A rib that keeps the short edges of a tall, sealed side panel straight on their gasket.

- Panel: 1.9 sheet in an opening 346.5 wide. Along its top and bottom edges it is screwed at the corners only, 318.5 apart.
- Gasket: foam 22 wide, squeezed from 3 to 2. At about 13 kPa it pushes the edge off with 13 kPa × 22 mm = 0.29 N/mm.
- The frame's lips under the gasket reach 25.4 in from the opening's edge.
- Upright ribs along the panel's long edges leave 256.5 between their feet.
- At the bottom, the ends of two slide rails stand 28.1 behind the sheet.
- The compartment behind is to be IP54, outdoors in rain.
- Needed: 400 a year, two to a panel.

Between two corner screws the foam has 318 mm of edge to push away, and only 1 mm of squeeze to lose. A 45 mm strip of the bare sheet has 26 mm⁴ and would have to bow about 7 mm to hold the foam down, so the seal would open.

A folded angle with a 22 mm leg has about 2700 mm⁴. It bows 5 × 0.29 × 318⁴ / (384 × 210,000 × 2700) ≈ 0.07 mm, and the bare sheet beyond its ends adds about as much. The leg still stops 6 mm short of the slide rails.

The leg stands 29 mm from the opening's edge, 3.6 clear of the lip, close to the foam. The 16 mm foot points inward and is spot welded to the panel. A length of 254 leaves about 1 mm to the upright ribs' feet at each end.

It is 1.52 mm DC01, laser cut, folded once and powder coated with the panel.

The part in CadQuery (millimetres):

```python
"""Short edge rib."""

import cadquery as cq

HEIGHT = 2000
THIN = 1.52
SKID_H = 140
POST = 63.5
SILL_H = 76.2
HEAD_H = 95.25
SILL_TOP, HEAD_LOW = SKID_H + SILL_H, HEIGHT - HEAD_H
UPRIGHT_Y = 410
NARROW_SIDE = (UPRIGHT_Y - POST, HEAD_LOW - SILL_TOP, 4, 0)
PANEL_GAP = 2
EDGE_RIB_FOOT, EDGE_RIB_H, EDGE_RIB_INSET = 16, 22, 29


def edge_rib(length):
    """Keeps a sealed panel's edge straight on its gasket between the screws."""
    return (
        cq.Workplane("XZ")
        .polyline([
            (0, 0),
            (-EDGE_RIB_FOOT, 0),
            (-EDGE_RIB_FOOT, -THIN),
            (-THIN, -THIN),
            (-THIN, -EDGE_RIB_H),
            (0, -EDGE_RIB_H),
        ])
        .close()
        .extrude(round(length) / 2, both=True)
        .edges(cq.selectors.NearestToPointSelector((-THIN, 0, -THIN)))
        .fillet(THIN)
        .edges(cq.selectors.NearestToPointSelector((0, 0, 0)))
        .fillet(2 * THIN)
    )


opening = NARROW_SIDE

result = edge_rib(opening[0] - 2 * (EDGE_RIB_INSET + EDGE_RIB_FOOT) - PANEL_GAP)
```
